A ball screw in a pallet lift pushes back on its support with up to 42 kN while it turns at about 80 rpm. This part hands that thrust from the screw to a roller thrust bearing. Measure along the screw from its shoulder, where the diameter steps from 24.8 mm to a 15 mm journal. The bearing, 25 x 42 x 11 mm, lies from 12 to 23 mm, with its rotating washer on the shoulder's side. Behind it comes a fixed wall with a 27 mm hole, 12 mm long. At 35 mm sits the inner ring of a second bearing, 15 x 32 mm, and a nut on the screw's end clamps everything up to the shoulder. Greased and enclosed; 400 a year.

All surfaces are round about one axis, and the faces must run true to the bore, so the part is turned from bar. I choose 42CrMo4 for the pressure at the screw's shoulder: the ring between 24.8 and 15 mm has 306 mm², and 42,000 / 306 = 137 MPa.

It has three steps. The head is 42 mm across and 12 mm thick, so it backs the bearing's washer over its full width. The next step, 24.98 mm for 11 mm, centres the washer. The neck is 20 mm across and 12 mm long. It passes the wall's 27 mm hole with 3.5 mm all round and ends squarely against the second bearing's inner ring, touching only that ring. With a total length of 35 mm, the nut clamps ring and collar as one stack.

Half-millimetre chamfers lead the bearings on. The surface is blackened, which adds almost nothing to the fits.

The model, in FreeCAD:

```python
"""Thrust collar. Z runs along the screw: the shoulder lies at Z = 173, and distances from it count down, to the neck's end at Z = 138."""

import FreeCAD as App
import Part
from FreeCAD import Vector

SCREW_X = (173, 320)
SCREW_JOURNAL = 15
THRUST_X = (150, 161)
THRUST_BORE = 25
THRUST_D = 42
RADIAL_X = (125, 138)


def lathe(profile):
    """Revolves a profile of (diameter, z) about Z."""
    points = [Vector(d / 2, 0, z) for d, z in profile]
    face = Part.Face(Part.makePolygon(points + points[:1]))
    return face.revolve(Vector(0, 0, 0), Vector(0, 0, 1), 360)


THRUST_COLLAR = [(SCREW_JOURNAL, RADIAL_X[1]), (19, RADIAL_X[1]), (20, RADIAL_X[1] + 0.5), (20, THRUST_X[0]), (THRUST_BORE - 1, THRUST_X[0]), (THRUST_BORE - 0.02, THRUST_X[0] + 0.5),
                 (THRUST_BORE - 0.02, THRUST_X[1]), (THRUST_D, THRUST_X[1]), (THRUST_D, SCREW_X[0] - 0.5), (THRUST_D - 1, SCREW_X[0]), (SCREW_JOURNAL, SCREW_X[0])]

result = lathe(THRUST_COLLAR)
Part.show(result)
```
